Inside a drone's ball camera, a sheet-metal frame holds the camera and tilts on two pivots. This part carries the left pivot's bearing out from the frame to the ball's side.

Distances are from the frame's outer face, along the tilt axis.
- Frame: two M3 threads on a 30 mm circle, opposite each other. Its front edge is 16 mm from the axis.
- Bearing: 8 x 16 x 5 mm. Its outer ring is held here, and its outer face must lie at 19 mm.
- The ball's shell, from 17.5 to 19 mm, has a 21 mm hole round the axis. The shell goes on later and must not touch this part.
- A fixed axle enters the bearing from outside.
- Load: 7 N across the axis at 3 g. The bearing must run true to the motor on the far side, or the tilt binds.
- The ball's mass is swung by small motors. 120 a year.

The shell's 21 mm hole and the 16 mm bearing settle the outer end: 20 mm outside, so 0.5 mm of air to the shell and a 2 mm wall round the bearing.

The bearing seat is 15.99 mm, a light press, and 5 mm deep, so the bearing ends flush at 19 mm. Behind it the bore narrows to 14 mm, which gives the outer ring a 1 mm shoulder and stays clear of the inner ring.

At the frame a flange of 38 x 2.5 mm spreads the load. Two screws are enough: 7 N at 16.5 mm is 0.12 N m, or 7 N on the two together over the 16 mm to the frame's front edge, which the flange overhangs by 3 mm. Their heads clear the barrel by 2 mm, so a driver gets in straight.

It is turned from 6061-T6, a third of steel's mass. Barrel and bearing seat come from one chucking. The flange's face is cut in a collet on the barrel, so it is square to the seat and the bearing doesn't lean. That doesn't centre it: the 3.4 mm screw holes leave the hub 0.2 mm of play every way. So before the shell goes on, the frame is swung by hand on the tilt motor with a dial gauge on the barrel, and the hub is tapped until it runs true; only then are its screws tightened.

The model, in FreeCAD:

```python
"""Idler hub."""

import math
import FreeCAD as App
import Part
from FreeCAD import Vector

CLEAR = {2: 2.4, 2.5: 2.9, 3: 3.4, 4: 4.5}  # clearance holes
BEARING_SEAT = 15.99
BEARING_W = 5
RUN_GAP = 1
GM_H = 20
DRUM = 54.5
CHEEK_IN = DRUM + RUN_GAP
CRADLE_OUT = CHEEK_IN - GM_H
IDLER_PCD = 30
IDLER_D = 20
IDLER_BORE = 14
IDLER_FLANGE = (38, 2.5)


def polar(r, angle):
    return r * math.cos(math.radians(angle)), r * math.sin(math.radians(angle))


def circle_of(pcd, count=4, start=45):
    return [polar(pcd / 2, start + 360 * k / count) for k in range(count)]


def turned(points):
    """A body of revolution through (radius, place along the axis)."""
    corners = [Vector(r, 0, z) for r, z in points]
    profile = Part.Face(Part.makePolygon(corners + corners[:1]))
    return profile.revolve(Vector(0, 0, 0), Vector(0, 0, 1), 360)


IDLER_HOLES = circle_of(IDLER_PCD, 2)
IDLER_L = DRUM - CRADLE_OUT

flange, thick = IDLER_FLANGE
hub = turned([(IDLER_BORE / 2, 0), (flange / 2, 0), (flange / 2, thick), (IDLER_D / 2, thick), (IDLER_D / 2, IDLER_L - 0.3),
              (IDLER_D / 2 - 0.3, IDLER_L), (BEARING_SEAT / 2 + 0.3, IDLER_L),
              (BEARING_SEAT / 2, IDLER_L - 0.3), (BEARING_SEAT / 2, IDLER_L - BEARING_W), (IDLER_BORE / 2, IDLER_L - BEARING_W)])
hub = hub.cut([Part.makeCylinder(CLEAR[3] / 2, thick, Vector(x, y, 0)) for x, y in IDLER_HOLES])

result = hub
Part.show(result)
```
